Two greased steel gears of a servo, with 2 mm bores, turn on this fixed pin at up to 350 and 2,550 rpm. It stands in two brass bushes of 2 mm bore: with heights from the lower seat's floor, the lower bush fills 0 to 2.6 mm and the upper one 12.85 to 15.45 mm, where its seat ends. The lower gear pushes it sideways at stall with 143 N at 5.15 mm and 73 N at 8.95 mm, in directions 40 degrees apart. The upper bush sits in a case that owners lift off by hand to change gears, while the pin must stay behind in the lower one. One goes into each of 30,000 servos a year.

The pin has to be stiff, because any bending moves the gears apart. Between the bushes it spans 10.25 mm. The 143 N push gives 143 x 2.55 x 7.7/10.25 = 274 N mm and bends it by about 0.011 mm; a 1.5 mm pin would bend three times as far. With the second push the stress is about 435 MPa, well within hardened 100Cr6, which also resists wear from the gears. The pin is parted from bar, hardened and ground.

Two diameters separate the fits. The lowest 2.45 mm is 2.01 mm across and presses into the lower bush. The rest is 1.98 mm, so gears and upper bush slide off by hand.

Its length of 15.25 mm stops 0.2 mm short of the upper seat's end, so the pin can't hold the case open. Both ends are chamfered by 0.15 mm to lead in.

The part in CadQuery (millimetres):

```python
"""Centre pin."""

import cadquery as cq

UPPER_SEAM = 11.1
LEAD_IN = 0.15
CENTRE_BORE = 2
PIN_PRESS, PIN_PLAY = 0.01, 0.02  # a pin's foot is tight in the lower bush; the rest slides in the gears and the upper bush
PIN_END_PLAY = 0.2
LONG_BUSH_L = 2.6
BUSH_PROUD = 0.15
ROOF_SEAT_Z = 24.1
CENTRE_SEAT_Z = UPPER_SEAM + BUSH_PROUD - LONG_BUSH_L
CENTRE_PIN_L = ROOF_SEAT_Z - PIN_END_PLAY - CENTRE_SEAT_Z
bore = CENTRE_BORE
length = CENTRE_PIN_L
bush_l = LONG_BUSH_L

foot = bush_l - LEAD_IN
pin = (
    cq.Workplane("XY")
    .circle((bore - PIN_PLAY) / 2)
    .extrude(length)
    .union(cq.Workplane("XY").circle((bore + PIN_PRESS) / 2).extrude(foot))
    .faces("<Z or >Z")
    .edges()
    .chamfer(LEAD_IN)
)

result = pin
```
